- Job: carry eight carbide rods through sintering, keeping each straight within 0.15 mm.
- Datum: centre of the underside, X across, Y along the rods, Z up.
- Rods: axes at X = ±11.5, ±34.5, ±57.5 and ±80.5 mm, ends at Y = ±135 mm. Diameters are 4 to 20 mm, shrinking by up to 25%. Wax vapour must escape beneath them.
- Spacer bars: 6 mm wide, 18 mm high, centred at X = ±95.5 mm, above the part and, in upper tiers, below it. Otherwise it lies on a flat hearth.
- Room: 220 × 310 mm; tiers repeat at no more than 40 mm.
- Load: 50 N of rods while held at the bars; 400 N in total on the hearth, mostly through the bars.
- Up to 1,550 °C in vacuum, argon, hydrogen or nitrogen, with carbon monoxide and cobalt vapour. A release wash is available.
- Mass at most 1.6 kg.
- Worn seats are restored four times, 0.5 mm lower each time.
- 2,000 a year.

A seat for a shrinking rod must work at every diameter, so each is a 90° V, which always touches on two lines. It is 20 mm wide and 10 mm deep. At the 23 mm rod spacing this leaves 3 mm flat crests instead of knife edges that chip. To keep them, each recut must also take 0.5 mm off the whole top, down to 16 mm thickness after four, and break the upper edges afresh. Grooves deepened alone would widen by 1 mm each time and use up the crests at the third recut. The grooves run out at both ends to release vapour.

Graphite withstands the heat without oxygen and is light enough to be thick. The 18 mm plate weighs 1.39 kg and has 8 mm beneath the roots, or 6 mm after four recuts. Even then, rods and own weight on the bars stress it to only about 0.9 MPa, against 30 MPa.

The bars reach X = ±98.5 mm. A width of 198 mm keeps them on the flat, inside a 0.4 mm edge break. The 280 mm length leaves 5 mm beyond each rod end.

The plate is milled dry from a sawn blank. The plain underside is cut first and then held by vacuum, so top, grooves and chamfered mouths are cut in one clamping.

The model, in CadQuery:

```python
"""Plate."""

from math import radians, tan
import cadquery as cq

LENGTH = 280
THICKNESS = 18  # over a plain, flat underside
GROOVES = 8
OPENING = 20
GROOVE_ANGLE = 90
CREST = 3  # flat between two grooves
LAND = 8.5  # along each side: room for the rod gap, a spacer bar and the edge break
CORNER_R = 1  # against chipping
EDGE_BREAK = 0.4  # against chipping
PITCH = OPENING + CREST
WIDTH = GROOVES * PITCH - CREST + 2 * LAND
VEE_DEPTH = OPENING / 2 / tan(radians(GROOVE_ANGLE / 2))

# Slab
plate = (
    cq.Workplane("XY")
    .rect(WIDTH, LENGTH)
    .extrude(THICKNESS)
    .edges("|Z")
    .fillet(CORNER_R)
)

# Straight rod seats, open at both ends so that wax vapour leaves under the rods
vee = (
    cq.Workplane("XZ")
    .polyline(
        [
            (0, THICKNESS - VEE_DEPTH),
            (OPENING / 2, THICKNESS),
            (-OPENING / 2, THICKNESS),
        ]
    )
    .close()
    .extrude(LENGTH / 2, both=True)
)
seats = cq.Workplane("XY").rarray(PITCH, 1, GROOVES, 1).eachpoint(vee.val())
plate = plate.cut(seats)

# Both rims are broken all round, the upper one down through every groove mouth
plate = (
    plate.faces("<X or >X or <Y or >Y or %CYLINDER")
    .edges("not |Z")
    .chamfer(EDGE_BREAK)
)

result = plate
```
